This ring carries the soft seal of a vacuum gripper for sacks and bolts under the gripper's rim. All outlines are ovals: two half circles with centres 100 mm apart.

- Above: a flat rim, 5 mm thick, inside a skirt 250.6 mm wide. Eight M6 x 12 bolts come down through it, on a 117 mm radius about each centre, at ±35° and ±90° from the long axis.
- Below: a foam seal, 250 mm wide outside, 200 mm inside and 30 mm high, held by double-sided tape.
- Through the middle: a plate 170 mm wide must pass when it is changed.

Vacuum reaches 0.85 bar and draws the foam inward. A swung sack pulls sideways with 300 N. The joint to the rim has no gasket, only grease, and must not leak noticeably. Dusty halls, 0 to 40 °C. 100 a year.

The ring has to be flat, airtight against the rim, and able to stop the foam from sliding inward.

I mill it from 15 mm 6061-T6 plate and face both sides, because a laser-cut plate as delivered would not seal on grease alone, and a laser can't leave a lip standing. The body is 8 mm thick, and 12 mm with the lip. The bolts are 12 mm long and pass 5 mm of rim, so 7 mm of thread carries and the ends stay clear of the tape.

The outside is 250 mm wide, which leaves 0.3 mm a side in the skirt, so the skirt centres the ring. The opening is 194 mm, narrower than the foam's 200. The 3 mm that this leaves on each side becomes a lip, 4 mm high, that stands down inside the foam. It centres the foam when it is taped on and holds its root against vacuum and side load. The lip's inner edge is rounded to 2 mm. The 170 mm plate passes with 12 mm all round.

CAD program (build123d, mm):

```python
"""Sponge ring."""

import math
from build123d import *

LEAD_IN = 0.3
OVAL = 100
SPONGE_W = 250
SPONGE_OPENING = 200
RING_OPENING, RING_T = 194, 8  # faced like its seat, and fitted on silicone grease: dry, a gap of 0.02 leaks 4 L/min
LIP_H, LIP_EDGE = 4, 2  # the ring's lip centres the sponge and keeps its root from creeping inward
RIM_BOLT_R, RIM_BOLT_ANGLES = 117, (-90, -35, 35, 90)
RIM_BOLTS = [(end * (OVAL / 2 + RIM_BOLT_R * math.cos(math.radians(a))), end * RIM_BOLT_R * math.sin(math.radians(a)))
             for end in (1, -1) for a in RIM_BOLT_ANGLES]


def oval(width, z=0, opening=0):
    with BuildSketch(Plane.XY.offset(z)) as sketch:
        SlotCenterToCenter(OVAL, width)
        if opening:
            SlotCenterToCenter(OVAL, opening, mode=Mode.SUBTRACT)
    return sketch.sketch


def mouths(face):
    return [edge for wire in face.inner_wires() for edge in wire.edges()]


with BuildPart() as ring:
    extrude(oval(SPONGE_W, opening=RING_OPENING), RING_T)
    extrude(oval(SPONGE_OPENING, opening=RING_OPENING), -LIP_H)
    fillet(mouths(ring.faces().sort_by(Axis.Z)[0]), LIP_EDGE)
    chamfer(ring.faces().sort_by(Axis.Z)[0].outer_wire().edges(), LEAD_IN)
    with Locations(*RIM_BOLTS):
        Hole(6 / 2)

result = ring.part
```
